- Job: closes the box round a hitch's square column across the truck, and holds the set screws that press the column against its guides.
- Datum: box centre line, at the deck's top face.
- Side walls: 6 mm thick, inner faces 51 mm either side of centre. Each has a slot 6.4 mm wide and 14.4 mm high, centred 25 mm up and 100 mm from the box's middle.
- Deck below and top frame above, 104 mm apart.
- The column's face comes to 95.5 mm from the box's middle. Plate bolts, 15.88 mm, pass at 122 mm.
- Two square weld nuts, 25.4 mm wide and 13.9 mm thick, on the centre line at 25 and 75 mm up, flush with this wall's inner face. Their 5/8-11 screws are tightened to 61 N m and push this wall outward.
- Two per hitch, 3,000 a year. Exposed to rain and salt.

This wall fills a fixed gap, so its body is 102 × 104 mm. I cut it from 10 mm S355 plate by laser, weld it to the side walls and deck, and powder coat it with the threads masked.

A tab 14 mm high on each side enters the side wall's slot, once that is widened as asked below. The tabs reach 5.5 mm into a 6 mm wall, so they end below the outer face. They fix the wall's height and place without a jig, and leave its inner face 1.5 mm clear of the column.

Two square holes, 25.8 mm, take the weld nuts. The square shape holds each nut against turning while it is welded, and the nut's full thread length is used.

The set screws load the plate in bending between its welded edges. At 61 N m each pushes with about 61 / (0.2 × 0.01588) = 19,200 N. Between the stiff nuts and each side wall the plate spans 38.3 mm, held at both edges, and carries half of the two screws' push: 19,200 × 38.3 / 2 = 368,000 N mm. On a 6 mm plate, with a section of 104 × 6² / 6 = 624 mm³, that would be 590 MPa, against a yield of 355 MPa for S355. On 10 mm the section is 104 × 10² / 6 = 1,733 mm³, and the stress 212 MPa. The weld to the deck helps the lower screw more than the upper one, so I don't count on it.

So the wall is 10 mm thick. Its outer face comes to 107 mm from the box's middle, 7 mm clear of the plate bolts, and the weld nuts stand 3.9 mm out of it for their welds. The tabs are as thick as the wall and don't enter a 6.4 mm slot, so I ask the side walls' designer for slots 10.4 mm wide, centred 102 mm from the box's middle. The wall must still be proved by tightening both screws to full torque.

The model, in CadQuery:

```python
"""End wall, drawn flat: y is up, and z points out of the box.

Origin: on the inner face, at the box's centre line and the deck's top face.
"""

import cadquery as cq

T = 10  # plate thickness, to bear the set screws' push
SIDE_T = 6  # thickness of the side walls
FIT = 0.4  # play of the weld nuts in their holes
BOX_X = 57
BOX_Z = 154
BOX_H = 104
TAB_H = 14
PIN_Z = 229
SET_Z = 179
WELD_NUT = 25.4

wall = cq.Workplane("XY").box(2 * (BOX_X - SIDE_T), BOX_H, T, centered=(True, False, False))
tabs = (
    cq.Workplane("XY")
    .center(0, SET_Z - BOX_Z)
    .rect(2 * BOX_X - 1, TAB_H)
    .extrude(T)
)
nut_holes = (
    cq.Workplane("XY")
    .pushPoints([(0, z - BOX_Z) for z in (SET_Z, PIN_Z)])
    .rect(WELD_NUT + FIT, WELD_NUT + FIT)
    .extrude(T)
)

result = wall.union(tabs).cut(nut_holes)
```
